Please design the plate that closes the foot of an aluminium mast and carries its levelling actuator. We need 600 a year.

Take the mast's inner front corner as datum, u outward and y back; the mast is 50 wide. The actuator's 38 mm tube passes up into the mast at (25.7, 80). Its flange, 5 thick, lies underneath from u 2.7 to 48.7 and y 56 to 115, with 6.6 holes at (11.7, 106) and (39.7, 106) for M6 × 12 screws. It pushes up with 4 kN, 5.3 kN at its peak. The mast's walls stand round a 38.6 mm square opening there.

A bar inside the mast offers M6 threads at (25.9, 18) and (25.9, 46). A 7 mm oil hose enters at (40, 32). Behind y 106 a sliding mast comes down to 2 mm above the plate. The floor is wet and gritty.

The actuator presses the plate against the mast's end, so the 4 kN goes straight up into the walls round the tube, and the screws only carry the actuator's weight when it hangs. That allows a plain laser-cut plate of S235, zinc plated against the wet.

Thickness follows from the actuator's screws. An M6 × 12 through a 5 mm flange leaves 7 mm of thread. In 7.94 mm plate it holds fully and still ends below the top face, clear of the sliding mast.

The plate is 49.5 by 118 mm, which covers the whole flange. A 38.6 mm hole gives the actuator's tube 0.3 mm all round. Two 6.6 mm clearance holes take the screws into the bar. The hose gets an 11 mm slot, open to the outer edge, which leaves it 2 mm on each side.

The part in FreeCAD (millimetres):

```python
"""Sole plate."""

import FreeCAD as App
import Part
from FreeCAD import Vector

T79 = 7.94
INCH = 25.4
CLEAR = {3: 3.4, 4: 4.5, 5: 5.5, 6: 6.6, 8: 9, 10: 11}
MAST_WIDE = 50
MAST_WALL = 5
OUTER_WALL = (MAST_WIDE - MAST_WALL, MAST_WIDE)
FRONT_TRACK = 32
DUCT_U = 18
CELL = 38.6
CELL_Y = 80
CELL_U = OUTER_WALL[0] - CELL / 2
NUT_BAR = 5 / 8 * INCH
SOLE_SCREWS = [(DUCT_U + NUT_BAR / 2, FRONT_TRACK + y) for y in (-14, 14)]
FOOT_SCREWS = [(-14, 26), (14, 26)]
HOSE_AT = (40, FRONT_TRACK)


def shifted(points, by):
    return [(p[0] + by[0], p[1] + by[1]) for p in points]


def holes(d, points):
    return [Part.makeCylinder(d / 2, T79 + 2, Vector(x, y, -T79 / 2 - 1)) for x, y in points]


def open_slot(d, at, end):
    """A slot with a round end at a point, running out past x = end."""
    x, y = at
    r = d / 2
    z = -T79 / 2 - 1
    a, b = Vector(x, y + r, z), Vector(x, y - r, z)
    c, e = Vector(end + r, y - r, z), Vector(end + r, y + r, z)
    wire = Part.Wire([
        Part.Arc(a, Vector(x - r, y, z), b).toShape(),
        Part.LineSegment(b, c).toShape(),
        Part.LineSegment(c, e).toShape(),
        Part.LineSegment(e, a).toShape(),
    ])
    return Part.Face(wire).extrude(Vector(0, 0, T79 + 2))


def make_sole_plate():
    plate = Part.makeBox(MAST_WIDE - 0.5, 118, T79, Vector(0.5, 0, -T79 / 2))
    corners = [e for e in plate.Edges if e.BoundBox.ZLength > T79 / 2]
    plate = plate.makeFillet(2, corners)

    cuts = holes(CELL, [(CELL_U, CELL_Y)])
    cuts.append(open_slot(11, HOSE_AT, MAST_WIDE))
    cuts += holes(CLEAR[6], SOLE_SCREWS)
    cuts += holes(6, shifted(FOOT_SCREWS, (CELL_U, CELL_Y)))
    for tool in cuts:
        plate = plate.cut(tool)
    return plate


result = make_sole_plate()
Part.show(result)
```
